A robot arm keeps its wrist level through a parallelogram. This part is the long middle of one of its rods; a flat eye is welded to each end.

The eyes' pins are 1,200 mm apart. Each eye ends in a neck 46 wide and 24 thick, whose square end lies 70 from its pin toward the middle. The pins stand across the 24 mm thickness.

The rod pushes and pulls with up to 15 kN, reversing with every move. Near its ends other plates pass 14 mm from its middle plane, on one side or the other, so stay within that in the pins' direction. We build 120 a year.

Pushing decides the stiffness, since a slender rod buckles long before it yields. The length is 1,200 − 2 × 70 = 1,060, but the whole rod buckles between its pins, over 1,200.

I take solid flat bar 40 × 20 in S355. The 20 lies in the pins' direction and leaves 4 mm to the passing plates. About that weak axis the second moment is some 26,700 mm⁴, so it buckles at π² × 210,000 × 26,700 / 1,200² = 38 kN, two and a half times the load. The plain stress is 15,000 / 800 = 19 MPa.

Both sides fit inside the eyes' necks, 46 × 24. Each end is bevelled at 45° from both broad faces, 9 deep, which leaves an edge 2 thick to set against the neck. Once one side is welded, the root is ground out from the other down to sound metal, so that the two welds meet. Their toes are then ground smooth.

The end welds are why the bar is solid. Box tube 40 × 20 × 2.5 is stiff enough, as it buckles at 23 kN, but push and pull together swing the stress in its 263 mm² by 30,000 / 263 = 114 MPa, and a thin box tube on fillet welds stands only some 36 MPa for two million swings. That leaves 2,000,000 × (36 / 114)³ = 63,000 swings at best, which a robot makes within weeks; the 2 mm ledge on the broad sides, which keeps the weld thinner than the wall, leaves fewer still. The bar's 800 mm² bring the swing down to 30,000 / 800 = 38 MPa, under the 52 or so that a weld right through stands for good even with its toes left rough. Grinding them lifts that by some 30%, to 68. This covers a bearing that sits 2 mm off the neck's middle: it bends the bar too, and adds 30,000 × 2 / 2,670 = 22 MPa, which makes 60. The bar needs no vent, and weighs 6.6 kg where the tube weighs 2.2.

The model, in CadQuery:

```python
"""Lower rod."""

import cadquery as cq

FRONT_L = 1200
ROD_BAR = (40, 20)
ROD_BEVEL = 9  # at 45 degrees from both broad faces; an edge 2 thick stays between
EYE_NECK = 70

centres = FRONT_L

result = (
    cq.Workplane("XY")
    .box(centres - 2 * EYE_NECK, *ROD_BAR)
    .edges("|Y")
    .chamfer(ROD_BEVEL)  # welded right through to the necks, toes ground smooth
)
```
